- Keeps a flat wall off one propeller of a toy quadcopter and takes the bump; replaceable with a screwdriver.
- Datum: rotor axis, z = 0 at the body's joint, "outboard" along the arm's diagonal.
- Propeller: 67 mm radius, blades nowhere lower than z 28; its hub, within radius 4.4, reaches down to z 14.
- Seat on the body's round pod (radius 16.5): floor at z 4.4, beyond radius 8.2, within ±54° of outboard, side walls leaning 2°.
- Peg holes Ø2.0 at radius 11.8, ±34°.
- Screw 1.4 × 10, at 12.3 outboard, into a post whose top is at z 1.5, pilot to z -3.5.
- The craft must fit a 350 mm square; this axis is 70.5 mm from both centrelines.
- Worst blow: a 120 g craft falling 1.5 m, 1.8 J.
- 400,000 a year, four per craft.

A guard has to give and spring back, so it is moulded in PP. The rim is an arc of 88 mm radius about a point 6 mm inboard of the rotor, spanning 85°. It holds a flat wall at least 16 mm off the tips when the craft is level, and fits the craft within 310 mm.

The rim rises from z 11.8 in the middle to about 16.7 at its ends and stays under the blades. A steep lean can therefore still bring a tip to the wall.

Three spokes, at 0° and ±29°, carry it. They widen into the rim by 2.6 mm a side, where a sharp corner would tear. The rim is 3.2 mm wide in the middle and slims to 1.6 mm at the ends.

The root is a hollow cap that fills the seat. Two 1.8 mm pegs stop it turning, and one sunk screw holds it, reaching 4.3 mm into the post. The mould parts along the widest line, without slides. Survival at 1.8 J is to be tested.

CAD program (CadQuery, mm):

```python
"""Guard."""

import math
import cadquery as cq

DRAFT = 1
PLAY = 0.1
LEAD_IN = 0.3
POD_R = 16.5
POD_TOP, POD_FULL = 10.8, 2.8
LEAN = 0.04
CLEAR = 1.6
HEAD_ROOM = 3
COLLAR = [(8, 9.2), (11, 6.8), (12.6, 6), (15, 5.1)]
COLLAR_TOP = COLLAR[-1][0]
SEAT_R, SEAT_Z, SEAT_ANGLE, CAP_PROUD, CAP_WALL = 8.2, 4.4, 54, 0.4, 1
GUARD_SCREW_U, GUARD_SCREW_Z = 12.3, 7.2
PEG_R, PEG_ANGLE, PEG_D, PEG_L = 11.8, 34, 1.8, 2
FAN_U, FAN_ROOT, GUARD_R, SPOKE_ANGLE = -6, 18.5, 88, 29
GUARD_ROOT_Z, GUARD_RIM_Z, GUARD_TILT, GUARD_SWEEP = 4.8, 11.8, 18.7, 2.4
MID_SPOKE, SIDE_SPOKE = ((1.5, 4.1), (0.9, 1.1)), ((0.8, 2.8), (1.4, 1.2))
GUARD_RIM = [(0, 1.6, 1.4), (SPOKE_ANGLE, 1.15, 1.8), (42.4, 0.8, 2.1)]
SPOKE_BLEND = [(5, 0), (3.75, 0.1), (2.5, 0.4), (1.25, 1.2), (0, 2.6)]  # (distance from the rim's middle, added half width)


def polar(radius, angle):
    return radius * math.cos(math.radians(angle)), radius * math.sin(math.radians(angle))


PEG_SPOTS = [polar(PEG_R, PEG_ANGLE), polar(PEG_R, -PEG_ANGLE)]


def eased(rows, x):
    """The row at x, on curves that pass through all rows and never overshoot them."""
    x = min(max(x, rows[0][0]), rows[-1][0])
    k = max(i for i in range(len(rows) - 1) if rows[i][0] <= x)
    step = rows[k + 1][0] - rows[k][0]
    t = (x - rows[k][0]) / step

    def slope(i, c):
        before, after = ((rows[j + 1][c] - rows[j][c]) / (rows[j + 1][0] - rows[j][0]) for j in (max(i - 1, 0), min(i, len(rows) - 2)))
        return 2 * before * after / (before + after) if before * after > 0 else 0

    return [(1 + 2 * t) * (1 - t) ** 2 * rows[k][c] + t * t * (3 - 2 * t) * rows[k + 1][c]
            + step * t * (1 - t) * ((1 - t) * slope(k, c) - t * slope(k + 1, c)) for c in range(1, len(rows[0]))]


def post(d, root, end, draft=DRAFT):
    """A round boss, pin or hole, d across at the height root, that narrows by the draft toward the height end."""
    tip = d / 2 - abs(end - root) * math.tan(math.radians(draft))
    cone = cq.Solid.makeCone(d / 2, tip, abs(end - root), cq.Vector(0, 0, root), cq.Vector(0, 0, math.copysign(1, end - root)))
    return cq.Workplane(obj=cone)


def peg(d, root, end, draft=DRAFT):
    """A pin or spigot with a lead-in at its end."""
    shoulder = end - math.copysign(1.5 * LEAD_IN, end - root)
    neck = d - 2 * abs(shoulder - root) * math.tan(math.radians(draft))
    return post(d, root, shoulder, draft).union(post(neck, shoulder, end, 30))


def oval(middle, way, half, above, below, bow=lambda across: 0, full=2.6):
    """A bar's upright section, widest on the line that bow gives, where the mould parts."""
    turns = [math.radians(a) for a in (0, 8, 25, 50, 72, 90, 108, 130, 155, 172, 180)]
    sides = []
    for high in (above, -below):
        rises = [0, *(math.sin(t) ** (2 / full) for t in turns[1:-1]), 0]
        acrosses = [half * (1 - LEAN * r) * math.copysign(abs(math.cos(t)) ** (2 / full), math.cos(t)) for t, r in zip(turns, rises)]
        points = [middle + way * a + cq.Vector(0, 0, bow(a) + high * r) for a, r in zip(acrosses, rises)]
        sides.append(cq.Edge.makeSpline(points, parameters=list(range(11))))
    return cq.Wire.assembleEdges(sides)


def guard_seat(grow):
    """The wedge of the pod's shoulder that the guard's root fills."""
    apex, top = -grow / math.sin(math.radians(SEAT_ANGLE)), COLLAR[2][0]
    du, dv = polar(2 * POD_R, SEAT_ANGLE)
    wedge = cq.Wire.makePolygon([cq.Vector(apex, 0, SEAT_Z), cq.Vector(apex + du, -dv, SEAT_Z), cq.Vector(apex + du, dv, SEAT_Z)], close=True)
    rise = top - SEAT_Z
    block = cq.Solid.extrudeLinear(wedge, [], cq.Vector(rise * math.tan(math.radians(DRAFT)), 0, rise))
    core = post(2 * (SEAT_R - grow), SEAT_Z, top, -DRAFT).rotate((0, 0, 0), (0, 0, 1), 180)
    return cq.Workplane(obj=block).cut(core)


def guard_height(radius, angle):
    """The widest line of spokes and rim, about the centre of the guard's fan."""
    rim = GUARD_RIM_Z + GUARD_TILT * (1 - math.cos(math.radians(angle)))
    return GUARD_ROOT_Z + (rim - GUARD_ROOT_Z) * max((radius - FAN_ROOT) / (GUARD_R - FAN_ROOT), 0) ** GUARD_SWEEP


def guard_point(radius, angle):
    u, v = polar(radius, angle)
    return cq.Vector(FAN_U + u, v, guard_height(radius, angle))


def pod_dome(wall):
    def point(s):
        turn = math.pi / 2 * s * s * (3 - 2 * s)
        rise = math.cos(turn) ** (2 / POD_FULL) if s < 1 else 0
        out = math.sin(turn) ** (2 / POD_FULL) * (1 - LEAN * rise)
        return cq.Vector((POD_R - wall) * out, (POD_TOP - wall) * rise, 0)

    fine = [point(k / 80) for k in range(81)]
    run = [0]
    for a, b in zip(fine, fine[1:]):
        run.append(run[-1] + (b - a).Length)
    points = [fine[0]]
    for k in range(1, 12):
        s = run[-1] * k / 12
        i = max(j for j in range(80) if run[j] <= s)
        points.append(point((i + (s - run[i]) / (run[i + 1] - run[i])) / 80))
    points.append(fine[-1])
    ways = [(b - a).normalized() * (run[-1] / 12) for a, b in (fine[:2], fine[-2:])]
    return (
        cq.Workplane("XZ")
        .spline(points, tangents=ways, parameters=list(range(13)), scale=False)
        .lineTo(0, 0)
        .close()
        .revolve(360, (0, 0, 0), (0, 1, 0))
        .rotate((0, 0, 0), (0, 0, 1), 180)
    )


def guard_hollow():
    rib = (
        cq.Workplane("XY", origin=(0, 0, SEAT_Z))
        .rect(4 * POD_R, HEAD_ROOM + 1.6)
        .extrude(COLLAR_TOP - SEAT_Z, taper=-DRAFT)
    )
    hollow = pod_dome(CAP_WALL - CAP_PROUD).intersect(guard_seat(-CAP_WALL - 0.3)).cut(rib)
    for u, v in PEG_SPOTS:
        hollow = hollow.cut(post(PEG_D, SEAT_Z, COLLAR_TOP, -DRAFT).translate((u, v, 0)))
    return hollow


def guard_screw_hole():
    head = post(HEAD_ROOM, GUARD_SCREW_Z, COLLAR_TOP, -DRAFT).translate((GUARD_SCREW_U, 0, 0))
    shank = cq.Workplane("XY", origin=(GUARD_SCREW_U, 0, SEAT_Z)).circle(CLEAR / 2).extrude(GUARD_SCREW_Z - SEAT_Z)
    return head.union(shank)


def spoke_section(radius, angle, root, end, flare=0):
    share = (radius - FAN_ROOT) / (GUARD_R - FAN_ROOT)
    half, above = (a + (b - a) * share for a, b in zip(root, end))
    bow = lambda across: guard_height(radius, angle + math.degrees(across / radius)) - guard_height(radius, angle)
    way = cq.Vector(*polar(1, angle + 90), 0)
    return oval(guard_point(radius, angle), way, half + flare, above, 0.35 + (end[1] - 0.35) * share, bow)


tip = GUARD_RIM[-1][0]
guard = pod_dome(-CAP_PROUD).intersect(guard_seat(-PLAY))
for angle, (root, end) in ((0, MID_SPOKE), (SPOKE_ANGLE, SIDE_SPOKE), (-SPOKE_ANGLE, SIDE_SPOKE)):
    blend = GUARD_R - SPOKE_BLEND[0][0]
    guard = guard.union(cq.Solid.makeLoft([spoke_section(FAN_ROOT + (blend - FAN_ROOT) * k / 8, angle, root, end) for k in range(9)]))
    guard = guard.union(cq.Solid.makeLoft([spoke_section(GUARD_R - back, angle, root, end, flare) for back, flare in SPOKE_BLEND]))
sections = []
for angle in (tip * k / 6 for k in range(-6, 7)):
    half, high = eased(GUARD_RIM, abs(angle))
    sections.append(oval(guard_point(GUARD_R, angle), cq.Vector(*polar(-1, angle), 0), half, high, high))
guard = guard.union(cq.Solid.makeLoft(sections))
guard = guard.cut(guard_hollow())
for u, v in PEG_SPOTS:
    guard = guard.union(peg(PEG_D, SEAT_Z, SEAT_Z - PEG_L).translate((u, v, 0)))
guard = guard.cut(guard_screw_hole())

result = guard
```
